- Shaft on which the toothed sector of a dial gauge swings through 22 degrees.
- Datum: inner face of the rear bearing plate, z forward.
- Bearings: 1.2 mm holes through two brass plates, each 1 mm thick, with inner faces at z = 0 and z = 10. Running play 0.04 mm, end play 0.3 mm.
- A dial lies directly on the front plate, so the shaft must never stand out of it.
- Sector: brass, 0.8 mm thick, 1.5 mm bore, rear face at z = 8.05 with the end play halved. It must not slip or tilt.
- Torque on the sector: 0.12 N·mm.
- 25,000 dry cycles, -20 to 60 °C, with no service.
- Needed: 100,000 a year.

Two running fits and a press fit must share one axis, so the arbor is turned on an automatic lathe. Stainless steel 303 cuts freely, does not rust and runs dry against brass.

The pivots are 1.16 mm in diameter and 0.8 mm long. They stay inside the 1 mm plates even with the shaft against one side, and at least 0.5 mm remains engaged at the other end. The body between them is 9.7 mm long, which leaves 0.3 mm of end play.

The sector presses on from the front, over a seat of 1.52 mm, 0.02 mm larger than its bore. It stops against the 2.5 mm body, whose shoulder sets its height and holds it square. The torque is tiny, so this light press is enough without a key.

CAD program (CadQuery, mm):

```python
"""Sector arbor.

z runs forward from the rear pivot's shoulder, which lies 0.15 mm in front of the rear plate's inner face when the end play is halved.
"""

import cadquery as cq

CASE_T = 0.4
RECESS_H = 2.4
SEAT_Z = RECESS_H + CASE_T
BLOCK_T = 4.6
BLOCK_Z = SEAT_Z + BLOCK_T
TUBE_Z = 9.4
PINCH_H = 11.7
TIP_T = 0.4
LUG_Z = PINCH_H / 2
PLATE_T = 1
PLATE_GAP = 10
END_PLAY = 0.3
PIVOT_HOLE = 1.2
PIVOT_L = 0.8
RUN = 0.04
TIGHT = 0.02
ARBOR_D = 2.5
SECTOR_BORE = 1.5
LINK_T = 0.5
LINK_END_PLAY = 0.3
SHOULDER_L = LINK_T + LINK_END_PLAY
PILLAR_Z = BLOCK_Z + PLATE_T
SECTOR_Z = TUBE_Z + LUG_Z + TIP_T + SHOULDER_L
SHAFT_Z, SHAFT_L = PILLAR_Z + END_PLAY / 2, PLATE_GAP - END_PLAY
JOURNAL_D, GEAR_Z = PIVOT_HOLE - RUN, SECTOR_Z - SHAFT_Z
ARBOR = [(0, -PIVOT_L), (JOURNAL_D, 0), (ARBOR_D, GEAR_Z), (SECTOR_BORE + TIGHT, SHAFT_L), (JOURNAL_D, SHAFT_L + PIVOT_L)]

piece = cq.Workplane("XY")
for (_, start), (d, end) in zip(ARBOR, ARBOR[1:]):
    piece = (
        piece.copyWorkplane(cq.Workplane("XY", origin=(0, 0, start)))
        .circle(d / 2)
        .extrude(end - start)
    )

result = piece
```
